Design the foot under a screw jack that steadies a ground-testing machine on bare soil. There are four jacks to a machine and 60 machines a year, so 240 feet.

The jack's lower end is a plain steel neck, 24 mm in diameter, with a flat end square to the axis. That end is the datum, and the foot is centred on it. The screw doesn't turn in use, because a nut above raises and lowers it.

The worst load is 3.1 kN straight down, while rods are being drawn from the ground. Freshly levelled plots should not see more than 200 kPa. When the leg is folded the foot travels in the open at the end of the machine, where it gets knocked. Mud, stones and standing water are normal.

Soil pressure fixes the area: 3,100 N at 200 kPa needs 15,500 mm². A 140 mm square gives about 19,100 mm² after its holes, so the ground sees 162 kPa.

The screw doesn't turn, so no swivel is needed and a flat plate can be welded straight to the neck. Laser cutting makes the whole part in one step.

The plate bends where it leaves the neck, with 58 mm of overhang. Averaged over the full width, the stress in 4.76 mm plate is 22 N/mm × 58² / 2 / 529 mm³ = 70 MPa. It peaks higher close to the neck, which is why I take S355 and not a milder steel.

The corners have 10 mm radii, so they catch less when the folded foot is knocked. Four 12 mm holes lie on an 80 mm square.

The model, in OpenSCAD:

```openscad
// Jack foot. Its underside lies on z = 0; the neck's end stands on the top face, at z = 4.76.

$fn = 96;

PLATE = 4.76;
SIDES = [-1, 1];  // the two signs, for x and for y
FOOT_W = 140;
FOOT_HOLE_PITCH = 80;
FOOT_R = 10;
FOOT_HOLE_D = 12;
eps = 0.01;

module four(dx, dy) {
    for (a = SIDES, b = SIDES)
        translate([a * dx / 2, b * dy / 2])
            children();
}

module centred(w, h, r) {
    offset(r = r)
        square([w - 2 * r, h - 2 * r], center = true);
}

module jack_foot() {
    difference() {
        linear_extrude(PLATE)
            centred(FOOT_W, FOOT_W, FOOT_R);
        four(FOOT_HOLE_PITCH, FOOT_HOLE_PITCH)
            translate([0, 0, -eps])
                cylinder(d = FOOT_HOLE_D, h = PLATE + 2 * eps);
    }
}

jack_foot();
```
